On the back of a pipe cutter a small blade slides out to clean the tube's bore. This part holds the blade, guides it and locks it. Datum: the tunnel's middle height, under the button when stowed; "ahead" is toward the mouth.

- Tunnel 17 x 4 mm, with a round end 32.5 mm behind.
- A slot through the 2.4 mm roof, its edges 5.8 mm to one side and 3.2 mm to the other.
- Notches in the 3.2 mm edge, 3.2 mm long, straight-sided for 0.9 mm and then round, centred 8.5 mm behind and 20.5 mm ahead. The rear one is ramped toward the mouth; the front one is square.
- Blade 1 mm thick: tang 9 x 5 mm with a 2 mm hole, starting 15 mm ahead and running back.
- The thumb moves it out, and frees it from the front notch by a sideways push.
- The front notch holds against the tube's thrust.
- Yearly need: 50,000.

Latch, guide and button can be one moulding if the plastic is springy, so I use acetal and mould it over the blade's tang. The plastic fills the tang's hole and keys it.

The body is a flat frame, 16.8 x 3.8 mm, with 0.1 mm of play on each side. The button stands inside it on an arm 2.7 mm thick, rooted 27.5 mm behind the datum. A tooth beside the button, 2.6 mm long, enters the notches by 0.9 mm. Bending the arm that far over 19 mm strains it by 1.5 x 2.7 x 0.9 / 19² = 1 %, which acetal takes repeatedly.

Sliding forward, the tooth climbs the ramp by itself; at the square notch it drops in and locks until the button is pushed sideways.

The button is 6 mm wide, which leaves room in the slot for that push. It is scalloped for grip and cored out to keep its wall even. The round tail stops against the tunnel's end. A flat 0.8 mm short of the round keeps the gate's mark clear of that stop.

The part in FreeCAD (millimetres):

```python
"""Deburrer carrier."""

import math
import FreeCAD as App
import Part
from FreeCAD import Vector

TRACK_W, TRACK_H, TRACK_Y, TRACK_END = 17, 4, -4.4, 24  # the deburrer's tunnel under the back, and the centre of its round end
LIPS = (-5.8, 3.2)
BUTTON_H, BUTTON_R, LOBES, LOBE_R, LOBE_STEP = 5.7, 8.6, 5, 1.9, 22.5
CARRIER_NOSE = -15
CARRIER_PLAY = 0.1
CARRIER_ROOM = 12.2
BUTTON_W = 6
GATE_FLAT = TRACK_END + TRACK_W / 2 - 0.8  # on the round tail, keeps the gate's vestige off the tunnel's end
DETENT_X = 8.5
DETENT_L = 2.6
DETENT_ROOT = 27.5
DETENT_T = 2.7
DETENT_DEEP = 0.9
DETENT_Y = LIPS[1] + DETENT_DEEP - DETENT_T / 2
BLADE_T, BLADE_W, BLADE_L, BLADE_TIP, BLADE_BEVEL = 1, 11, 9, 1, 40
TANG_W, TANG_L, TANG_HOLE, TANG_HOLE_X, BLADE_CORNER = 9, 5, 2, CARRIER_NOSE + 2.5, 0.6


def tan(degrees):
    return math.tan(math.radians(degrees))


def rounded(length, width, radius, z):
    x, y = length / 2 - radius, width / 2 - radius
    arcs = [
        Part.makeCircle(radius, Vector(cx, cy, z), Vector(0, 0, 1), angle, angle + 90)
        for cx, cy, angle in ((x, y, 0), (-x, y, 90), (-x, -y, 180), (x, -y, 270))
    ]
    edges = []
    for arc, following in zip(arcs, arcs[1:] + arcs[:1]):
        edges += [arc, Part.makeLine(arc.Vertexes[1].Point, following.Vertexes[0].Point)]
    return Part.Wire(edges)


def rounded_block(length, width, radius, z, height):
    return Part.Face(rounded(length, width, radius, z)).extrude(Vector(0, 0, height))


def tapered_block(length, width, radius, z, height, taper=1):
    inset = height * tan(taper)
    bottom = rounded(length, width, radius, z)
    top = rounded(length - 2 * inset, width - 2 * inset, radius - inset, z + height)
    return Part.makeLoft([bottom, top], True, True)


def blade_outline():
    """Blade and carrier lie flat: x along the back, z outward from the middle of the track."""
    half = [(CARRIER_NOSE - BLADE_L, BLADE_TIP / 2), (CARRIER_NOSE - 1, BLADE_W / 2), (CARRIER_NOSE + 1, BLADE_W / 2), (CARRIER_NOSE + 2, TANG_W / 2), (CARRIER_NOSE + TANG_L, TANG_W / 2)]
    return [(x, -y) for x, y in half] + half[::-1]


def make_deburring_blade():
    outline = [Vector(x, y, -BLADE_T / 2) for x, y in blade_outline()]
    blade = Part.Face(Part.makePolygon(outline + outline[:1])).extrude(Vector(0, 0, BLADE_T))
    corners = [
        e for e in blade.Edges
        if abs(e.CenterOfMass.z) < 0.01 and e.CenterOfMass.x > CARRIER_NOSE
    ]
    blade = blade.makeFillet(BLADE_CORNER, corners)
    blade = blade.cut(Part.makeCylinder(TANG_HOLE / 2, 2 * BLADE_T, Vector(TANG_HOLE_X, 0, -BLADE_T)))
    for start, end in (outline[:2], outline[-2:]):  # the two cutting edges
        along = (end - start).normalize()
        inward = Vector(0, 0, 1).cross(along)
        profile = [
            start - along * (2 * BLADE_L) + inward * u + Vector(0, 0, v)
            for u, v in ((0, 0), (2 * BLADE_T / tan(BLADE_BEVEL), 2 * BLADE_T), (-1, 2 * BLADE_T), (-1, 0), (0, 0))
        ]
        bevel = Part.Face(Part.makePolygon(profile)).extrude(along * (4 * BLADE_L))
        blade = blade.cut(bevel)
    return blade


def carrier_shapes():
    """The carrier's outside, and the hollow under its button."""
    rail, high, centre = TRACK_W / 2 - CARRIER_PLAY, TRACK_H / 2 - CARRIER_PLAY, BUTTON_H - TRACK_Y - LOBE_R - BUTTON_R
    spread = LOBE_STEP * (LOBES - 1) / 2
    end_x = BUTTON_R * math.sin(math.radians(spread)) + LOBE_R - 0.02

    hollow = tapered_block(2 * end_x - 5, BUTTON_W - 3.2, 1, -high, 14).common(
        Part.makeCylinder(BUTTON_R - 0.6, BUTTON_W, Vector(0, -BUTTON_W / 2, centre), Vector(0, 1, 0))
    )

    # the scalloped button
    scallops = Part.makeCylinder(BUTTON_R + 1.1, 2 * BUTTON_W, Vector(0, -BUTTON_W, centre), Vector(0, 1, 0))
    lobes = []
    for i in range(LOBES):
        angle = math.radians(90 - spread + i * LOBE_STEP)
        position = Vector(BUTTON_R * math.cos(angle), -BUTTON_W, centre + BUTTON_R * math.sin(angle))
        lobes.append(Part.makeCylinder(LOBE_R, 2 * BUTTON_W, position, Vector(0, 1, 0)))
    scallops = scallops.multiFuse(lobes).removeSplitter()
    button = scallops.common(tapered_block(2 * end_x + 0.05, BUTTON_W, 1, 0, 14))

    # a frame of nose, rails and round tail; the button stands in it on a springy arm
    tail = TRACK_END + CARRIER_PLAY
    flat_y = math.sqrt(rail**2 - (GATE_FLAT - tail) ** 2)
    diagonal = rail * math.sqrt(0.5)
    room = DETENT_ROOT + end_x + 1.1
    nose_right, nose_left = Vector(CARRIER_NOSE, -rail, -high), Vector(CARRIER_NOSE, rail, -high)
    tail_right, tail_left = Vector(tail, -rail, -high), Vector(tail, rail, -high)
    flat_right, flat_left = Vector(GATE_FLAT, -flat_y, -high), Vector(GATE_FLAT, flat_y, -high)
    outline = Part.Wire([
        Part.LineSegment(nose_right, tail_right).toShape(),
        Part.Arc(tail_right, Vector(tail + diagonal, -diagonal, -high), flat_right).toShape(),
        Part.LineSegment(flat_right, flat_left).toShape(),
        Part.Arc(flat_left, Vector(tail + diagonal, diagonal, -high), tail_left).toShape(),
        Part.LineSegment(tail_left, nose_left).toShape(),
        Part.LineSegment(nose_left, nose_right).toShape(),
    ])
    frame = Part.Face(outline).extrude(Vector(0, 0, 2 * high))
    frame = frame.cut(
        rounded_block(room, CARRIER_ROOM, 0.8, -high, 2 * high).translated(Vector(DETENT_ROOT - room / 2, 0, 0))
    )
    foot = rounded_block(2 * end_x + 0.1, BUTTON_W + 0.1, 1, -high, 2 * high)
    arm = Part.makeBox(DETENT_ROOT + 1, DETENT_T, 2 * high, Vector(0, DETENT_Y - DETENT_T / 2, -high))
    frame = frame.multiFuse([foot, arm]).removeSplitter()
    root = [
        e for e in frame.Edges
        if abs(e.CenterOfMass.x - DETENT_ROOT) < 0.1
        and abs(e.CenterOfMass.y - DETENT_Y) < DETENT_T / 2 + 0.1
        and abs(e.CenterOfMass.z) < 0.1
    ]
    frame = frame.makeFillet(0.8, root)

    # the tooth, which drops into the notches
    sections = []
    for height in (0, 2):
        inset = height * tan(1)
        corner = Vector(DETENT_X - DETENT_L / 2 + inset, DETENT_Y - DETENT_T / 2 + inset, high + height)
        sections.append(Part.makePlane(DETENT_L - 2 * inset, DETENT_T - 2 * inset, corner).OuterWire)
    tooth = Part.makeLoft(sections, True, True)
    return frame.fuse(button).fuse(tooth).removeSplitter(), hollow


outside, hollow = carrier_shapes()
result = outside.cut(hollow).cut(make_deburring_blade()).removeSplitter()
Part.show(result)
```
